- Closes both ends of a robot's elbow against oil mist. Two per robot, 600 a year; one design should serve both ends.
- Heights are from the face that the cap stands on.
- Both faces take six M4 screws on a 66 circle.
- Near end: a bearing cup, 47 mm outside, stands 1.5 proud. A locknut, 38 mm across, and the shaft's end rise to 15. Nothing here may be pressed on.
- Far end: a 55.96 mm pilot stands 1.8 proud and must centre the cap. Inside it a bearing's outer ring, 47 mm outside, stands 2.0 proud and must be clamped; behind it lie a sleeve and a second such bearing. The shaft's head, 32 mm across, rises to 8.
- The cap has to come off again for service, though it may stick.

One cap can do both jobs if its recess suits the taller ring. The recess is 56 mm across and 2 mm deep, with a step in its floor that is 2.5 mm deep within 47.5 mm diameter. At the far end the recess fits over the pilot, and a steel shim in the step presses on the bearing's outer ring, outside 44 mm diameter. At the near end no shim goes in, and the cup stands only 1.5 mm proud, so the step's floor clears it by 1 mm.

A plain floor at 2 mm would not surely clamp the far ring: the ring stands just as high, and each of the two bearings may be 0.12 mm narrower than its nominal width, which leaves it loose by up to 0.24 mm. The step makes this a gap of 0.5 to 0.74 mm, which the shim fills. The shim is 47 mm outside and 44 mm inside, and the step centres it on the outer ring; grease holds it while the cap is put on. It is about 0.5 to 0.75 mm thick, chosen by measurement so that the cap squeezes it by up to 0.02 mm.

Inside, a 44 mm hollow runs to 22 mm. It passes the 38 mm locknut and leaves 7 mm over the shaft's end. The rim is only 23 mm high, which would leave a 1 mm roof, so a 58 mm boss adds 4 mm there.

The screw heads sit in 4 mm counterbores. A tapped M4 hole between two of them takes a jacking screw when the cap sticks. The thread is 10 mm long, and a 3.3 mm core below it would stop the screw 13 mm short of the face, so those 13 mm are opened to 4.5 mm from below. A 30 mm screw, threaded all along, then lifts the cap.

All surfaces are round, so it is turned and hollowed from 6061-T6 bar, then drilled.

The part in CadQuery (millimetres):

```python
"""Elbow cap; it stands on z = 0. At the far end it is centred on the pilot and clamps the bearing's outer ring through a shim; at the near end it is only a cover, and clears the cup."""

import cadquery as cq

CLEAR = {3: 3.4, 4: 4.5, 5: 5.5, 6: 6.6, 8: 9, 10: 11}
CAP_HEAD = {3: 5.5, 4: 7, 5: 8.5, 6: 10, 8: 13, 10: 16, 16: 24}
LEAD_IN = 0.5
BEARING_LIP = 2
ELBOW_CAP, ELBOW_CAP_H, ELBOW_BOSS, ELBOW_BOSS_H, ELBOW_CAP_SCREWS, ELBOW_CAP_ROOM = 80, 23, 58, 4, (6, 66), 44
BELL_PILOT = 56
SHIM_STEP = (47.5, 2.5)  # diameter, and depth from the cap's face

top, roof = ELBOW_CAP_H + ELBOW_BOSS_H, ELBOW_CAP_H - 1
cap = (
    cq.Workplane("XZ")
    .polyline([
        (BELL_PILOT / 2, LEAD_IN),
        (BELL_PILOT / 2 + LEAD_IN, 0),
        (ELBOW_CAP / 2, 0),
        (ELBOW_CAP / 2, ELBOW_CAP_H - 1),
        (ELBOW_CAP / 2 - 1, ELBOW_CAP_H),
        (ELBOW_BOSS / 2, ELBOW_CAP_H),
        (ELBOW_BOSS / 2, top - 1),
        (ELBOW_BOSS / 2 - 1, top),
        (0, top),
        (0, roof),
        (ELBOW_CAP_ROOM / 2, roof),
        (ELBOW_CAP_ROOM / 2, SHIM_STEP[1]),
        (SHIM_STEP[0] / 2, SHIM_STEP[1]),
        (SHIM_STEP[0] / 2, BEARING_LIP),
        (BELL_PILOT / 2, BEARING_LIP),
    ])
    .close()
    .revolve(360, (0, 0, 0), (0, 1, 0))
)

count, circle = ELBOW_CAP_SCREWS
cap = (
    cap.copyWorkplane(cq.Workplane("XY", origin=(0, 0, ELBOW_CAP_H)))
    .polarArray(circle / 2, 0, 360, count)
    .cboreHole(CLEAR[4], CAP_HEAD[4] + 0.5, 4)
    .pushPoints([(0, -circle / 2)])  # jacking thread
    .hole(4, 10)
)
# lets the jacking screw through to the face
cap = cap.cut(
    cq.Workplane("XY")
    .center(0, -circle / 2)
    .circle(CLEAR[4] / 2)
    .extrude(ELBOW_CAP_H - 10)
)

result = cap
```
